Please design the fastener that holds a thin canopy to the body of a toy quadcopter. It goes in by thumb and comes out by hand, many times, without tools.

Datum: the face where its head bears on the canopy, depth counted inward. The canopy is 0.25 mm sheet with a 4 mm hole, on a flat 7 mm across. Behind it, from about 0.4 mm deep, is a plastic boss. Its hole flares at the mouth, narrows to 3.1 mm and ends at an inner face 4.4 mm deep. Beyond that there is free space for at least 5 mm. The canopy should be centred by the fastener, not by the boss. The load is only the canopy's few grams in a bump, and a child's tug. Two go in each craft, so 200,000 a year.

A split shank that snaps behind the boss needs no second piece. PA6 bends repeatedly without cracking, and moulding with the parting along the axis forms slit and barbs without a slide.

The shank is 3 mm across and the barbs 3.9 mm. To pass the 3.1 mm hole each leg bends 0.4 mm. The slit is 1.2 mm wide, so the legs still stay 0.4 mm apart at the barbs. Their tips, 1.2 mm further on, swing in by 0.57 mm each (0.4 + 1.2 x 1.5 x 0.4/4.25) and all but touch, with about 0.06 mm left. The slit runs up to 0.5 mm under the head, which makes the legs long. At 0.9 mm thick and 4.25 mm long they strain about 3% (1.5 x 0.9 x 0.4/4.25²).

The barbs start at 4.5 mm, just behind the boss's inner face. They slope on both sides, so a firm pull draws the peg out. Each is as round as the shank, so its corners need no more travel than its middle.

A shoulder 3.8 mm across and 0.35 mm deep centres the canopy's hole. The 5.8 mm head covers it.

The model, in build123d:

```python
"""Canopy peg."""

import functools
from build123d import *

PLAY = 0.1
LEAD_IN = 0.3
UP = (Align.CENTER, Align.CENTER, Align.MIN)
DOWN = (Align.CENTER, Align.CENTER, Align.MAX)
PEG_HEAD_D = 5.8
PEG_HEAD_H = 1.3
PEG_SHOULDER_D = 3.8
PEG_SHOULDER_H = 0.35
PEG_D, PEG_L, PEG_FLATS, PEG_SLIT, PEG_SLIT_TOP, PEG_BARB, PEG_BARB_BACK, PEG_NOSE = 3, 4.5, 2.2, 1.2, 0.5, 0.45, 0.25, 1.2  # a split shank


def outline(points, plane=Plane.XY, radius=0):
    with BuildSketch(plane) as sketch:
        with BuildLine():
            Polyline(*points, close=True)
        make_face()
        if radius:
            fillet(sketch.vertices(), radius)
    return sketch.sketch


@functools.cache
def make_canopy_peg():
    radius, crest_z, tip = PEG_D / 2, -PEG_L - PEG_BARB_BACK, -PEG_L - PEG_BARB_BACK - PEG_NOSE
    with BuildPart() as peg:
        # two sprung legs; their barbs catch behind the boss, and slope both ways so that the peg also pulls out by hand
        barb = [(0, tip), (radius - PLAY, tip), (radius + PEG_BARB, crest_z - LEAD_IN), (radius + PEG_BARB, crest_z), (radius, -PEG_L)]
        revolve(outline([*barb, (radius, 0), (0, 0)], Plane.XZ), Axis.Z)
        # each barb is as round as the shank, so that its corners ask no more travel than its middle
        with BuildSketch():
            SlotCenterToCenter(2 * PEG_BARB, PEG_D, rotation=90)
            Rectangle(PEG_FLATS, PEG_HEAD_D, mode=Mode.INTERSECT)
        extrude(amount=tip, mode=Mode.INTERSECT)
        with BuildSketch(Plane.YZ):
            with Locations((0, tip)):
                SlotOverall(2 * (-tip - PEG_SLIT_TOP), PEG_SLIT, rotation=90)
        extrude(amount=PEG_D, both=True, mode=Mode.SUBTRACT)
        Cylinder(PEG_SHOULDER_D / 2, PEG_SHOULDER_H, align=DOWN)
        Cylinder(PEG_HEAD_D / 2, PEG_HEAD_H, align=UP)
        fillet(peg.edges().sort_by(Axis.Z)[-1], PEG_HEAD_H / 2)
    return peg.part


result = make_canopy_peg()
```
